In our oil gauge the sample travels up a soft brass pickup tube, 5.5 mm outside, 0.7 mm wall and 305 mm long. This part holds that tube and passes the oil on to the sampling valve. Datum: its inner end, inside the tee.

It screws 8 mm into the tee's 1/4-18 NPT port. On the same axis at the other end, the valve's 1/4-18 NPT port takes it by 8 mm too. Tee and valve may stand up to 25 mm apart. The tube hangs from the datum end as a free cantilever and must stay on the axis. Its joint must be tight for good, since gauge oil surrounds it and mustn't reach the sample.

Oil to 121 °C. A knock of 200 N can hit the valve sideways, 80 mm from the datum. 2,000 a year.

The tube's joint decides the shape. A compression fitting would need a nut inside the tee, so I solder the tube into the nipple itself. The socket is 5.6 mm across, 0.05 mm clear all round for tin-silver solder, and 22 mm deep. That is four tube diameters, which keeps the long tube straight. Its end stops on the shoulder to a 4 mm bore, close to the tube's own 4.1 mm, so the flow meets no real step.

The body is a hex nipple turned from 9/16 inch free-cutting brass, with the same pipe thread at both ends. The weakest section is the thread at the tee's face: root about 11.4 mm, bore 5.6 mm. The knock acts 72 mm out, and 14.4 Nm / 137 mm³ is 105 MPa, about half of what the rod bears. Tee and valve stand 21 mm apart, with a 7 mm hexagon between them for the spanner.

The part in CadQuery (millimetres):

```python
"""Carrier."""

from math import cos, radians, tan
import cadquery as cq

INCH = 25.4
BREAK = 0.3  # edge break and lead-in
TAPER, PIPE_DEPTH = 16, 0.8  # NPT to the gauges of ASME B1.20.1: male and female taper 1 in 16, the male is 0.8 pitch deep
PIPE_CREST = 0.08  # off the male's largest crest: the middle of that standard's truncation, so the flanks meet first
NPT_1_4_D, NPT_1_4_PITCH, NPT_1_4_TIP = 13.7, INCH / 18, 13.25
CARRIER_AF, CARRIER_INNER, CARRIER_HEX, CARRIER_OUTER = 9 / 16 * INCH, 18.5, 7, 11.5
CARRIER_BORE = 4
SOLDER_D = 5.6
SOLDER_L = 22
CARRIER_L = CARRIER_INNER + CARRIER_HEX + CARRIER_OUTER


def half_section(*corners):
    """The face that is revolved about z, from corners (diameter, z)."""
    return cq.Workplane("XZ").polyline([(d / 2, z) for d, z in corners]).close()


def hexagon(af, z, length):
    """A length of hex bar, its corners chamfered 30 degrees at both ends."""
    face, rim = af - 0.1, 1.2 * af
    rise = (rim - face) / 2 * tan(radians(30))
    bar = cq.Workplane("XY", origin=(0, 0, z)).polygon(6, af / cos(radians(30))).extrude(length)
    turned = half_section((0, z), (face, z), (rim, z + rise), (rim, z + length - rise), (face, z + length),
                          (0, z + length)).revolve(360, (0, 0, 0), (0, 1, 0))
    return bar.intersect(turned)


def pipe_end(d, pitch, tip_d, tip, shoulder):
    """The half section of a male pipe thread: chamfer, taper, and run-out to the shoulder."""
    way, lead, crest = (1 if shoulder > tip else -1), PIPE_DEPTH * pitch, tip_d - PIPE_CREST
    return half_section((0, tip), (crest - 2 * lead, tip), (crest + lead / TAPER, tip + way * lead),
                        (d, tip + way * (d - crest) * TAPER), (d, shoulder), (0, shoulder))


inner_end = pipe_end(NPT_1_4_D, NPT_1_4_PITCH, NPT_1_4_TIP, 0, CARRIER_INNER)
outer_end = pipe_end(NPT_1_4_D, NPT_1_4_PITCH, NPT_1_4_TIP, CARRIER_L, CARRIER_L - CARRIER_OUTER)

carrier = (
    hexagon(CARRIER_AF, CARRIER_INNER, CARRIER_HEX)
    .union(inner_end.revolve(360, (0, 0, 0), (0, 1, 0)))
    .union(outer_end.revolve(360, (0, 0, 0), (0, 1, 0)))
    .faces(">Z").workplane()
    .cskHole(CARRIER_BORE, CARRIER_BORE + 2 * BREAK, 90)
    .faces("<Z").workplane()
    .cskHole(SOLDER_D, SOLDER_D + 2 * BREAK, 90, SOLDER_L)
)

result = carrier
```
